- Locks one end of a server's removable front cover; squeezing it inward by 4 mm frees the cover.
- Datum: x outward from the cover's middle, y from the chassis front edge (forward is minus), z from mid-height.
- Chassis bracket: sheet at x 178.5 to 180, windows 4.2 mm high at z ±15, y -70.7 to -63.8. Its tips, at y -73.3, arrive from behind and must push the latch aside.
- Cover: web face at y -64 behind the latch; guide ribs end at y -66.4. The finger opening ends at x 164.15, z ±24.6. An inner wall at x 143.8 ends the travel. A 1.6 mm rib on the web, at z 0 and x 145.5 to 156.5, reaches forward to y -77.9 and keeps the spring from slipping out to the rear.
- Spring, 5 mm across, lies along x at y -80.7, z 0, from x 143.95 to 161.85; 4.8 to 7.5 N.
- A cable lock's bar, behind a pocket floor whose back is at y -74, sits at x 177, z 0, and must block the movement.
- A pull on the cover puts 25 N on each window.
- 40,000 a year.

Finger tab, two bolts and lock post move together, so they are one moulding in grey PC-ABS V0. Every feature stands along y, so the mould opens straight.

The tab is a hollow box, 48.6 mm tall, with 2 mm walls. Its inner edge at x 147.8 leaves exactly 4 mm to the cover's wall. Two ribs inside form a 5.7 mm trough for the spring, which presses on the outer wall.

A 2 mm plate slides between web and guide ribs and joins the tab to the bolts. The bolts are 3.4 mm high and reach x 181.5, right through the bracket; pressed, they end at 177.5, 1 mm clear of it. Their rear faces are ramps, so the bracket's tips push them in. Their front faces are square and hold. At the bracket's inner face a bolt still has 16 mm² of section, so 25 N gives 1.5 MPa.

A 9 mm post at x 181 to 186 runs against the cable lock's bar. The 6 mm wide strip that carries it is 4 mm thick, which leaves 5.8 mm behind the pocket floor for the bar. A post of 6 x 2.5 mm on a 2 mm strip would be too weak: a hard push of 100 N on the tab, met 6.5 mm from the post's root, gives 104 MPa in the post and 196 MPa in the strip, and PC-ABS yields at about 55 MPa, so a locked cover could be forced. With the thicker strip the bar meets the post 4.5 mm from its root, and the same push gives 18 MPa in the post and 45 MPa in the strip. Both are thicker than the 2 mm walls and may sink a little, out of sight behind the pocket floor.

The part in FreeCAD (millimetres):

```python
"""Bezel latch."""

import math

import FreeCAD as App
import Part
from FreeCAD import Vector

W, DRAFT = 2, 0.5  # moulded wall and draft
WALL = 178.5
PRESS = 4
WEB = -64
GRILLE_X = 141.3
TAB_X = 164
TAB_Z = 24.3
TAB_Y = -85.5
CAP_IN = GRILLE_X + 0.6  # where the cover's end piece begins, 0.6 mm from its grille
BOLT_Z = (-15, 15)
BOLT_Y = WEB - 6.5
LATCH_Y = WEB - 0.2
LATCH_IN = CAP_IN + 1.9 + PRESS
BOLT_X = WALL + PRESS - 1


def polygon_face(points):
    return Part.Face(Part.makePolygon(points + [points[0]]))


def drafted(outline, y, depth):
    """A convex outline of (x, z) points at y, drawn along y and narrowed by the draft."""
    inset = abs(depth) * math.tan(math.radians(DRAFT))
    base = [Vector(px, y, pz) for px, pz in outline]
    end = []
    for i, p in enumerate(base):
        a = (p - base[i - 1]).normalize()
        b = (base[(i + 1) % len(base)] - p).normalize()
        end.append(p + (b - a) * (inset / a.cross(b).Length) + Vector(0, depth, 0))
    faces = [polygon_face(base), polygon_face(end)]
    for i in range(len(base)):
        faces.append(polygon_face([base[i - 1], base[i], end[i], end[i - 1]]))
    return Part.Solid(Part.Shell(faces))


def rectangle(x1, x2, z, width):
    """The (x, z) corners of a rectangle from x1 to x2, centred on z."""
    h = width / 2
    return [(x1, z - h), (x2, z - h), (x2, z + h), (x1, z + h)]


def latch_room():
    """The hollow of the tab, and what the bolts' ramps leave free."""
    x, z = TAB_X - W, TAB_Z - W
    room = drafted([
        (LATCH_IN - 0.5, -z), (x - 1.5, -z), (x, 1.5 - z),
        (x, z - 1.5), (x - 1.5, z), (LATCH_IN - 0.5, z),
    ], LATCH_Y, -(LATCH_Y - TAB_Y - W))
    ramps = []
    for v in BOLT_Z:
        ramp = polygon_face([
            Vector(BOLT_X - PRESS, LATCH_Y, v - 2),
            Vector(BOLT_X + 1, LATCH_Y, v - 2),
            Vector(BOLT_X + 1, BOLT_Y + 0.6, v - 2),
            Vector(BOLT_X - 0.1, BOLT_Y + 0.6, v - 2),
        ]).extrude(Vector(0, 0, 4))
        ramps.append(ramp)
    return room.multiFuse(ramps)


back, tip = LATCH_Y, BOLT_X
tab = drafted([
    (LATCH_IN, -TAB_Z), (TAB_X - 2.5, -TAB_Z), (TAB_X, 2.5 - TAB_Z),
    (TAB_X, TAB_Z - 2.5), (TAB_X - 2.5, TAB_Z), (LATCH_IN, TAB_Z),
], back, TAB_Y - back)
plate = Part.makeBox(tip - 6 - (TAB_X - 1), W, 36, Vector(TAB_X - 1, back - W, -18))
# a thick strip, and the post on it: a cable lock's bar stands in the post's way
strip = Part.makeBox(186 - (TAB_X - 1), 2 * W, 6, Vector(TAB_X - 1, back - 2 * W, -3))
post = drafted(rectangle(181, 186, 0, 6), back, -9)
bolts = [drafted(rectangle(TAB_X - 1, tip, v, 3.4), back, BOLT_Y - back) for v in BOLT_Z]
latch = tab.multiFuse([plate, strip, post] + bolts).cut(latch_room())

# the spring's trough
trough = [
    drafted(rectangle(155.5 - 7, 155.5 + 7, v, 1.3), TAB_Y + W, 6)
    for v in (-3.5, 3.5)
]

result = latch.multiFuse(trough).removeSplitter()
Part.show(result)
```
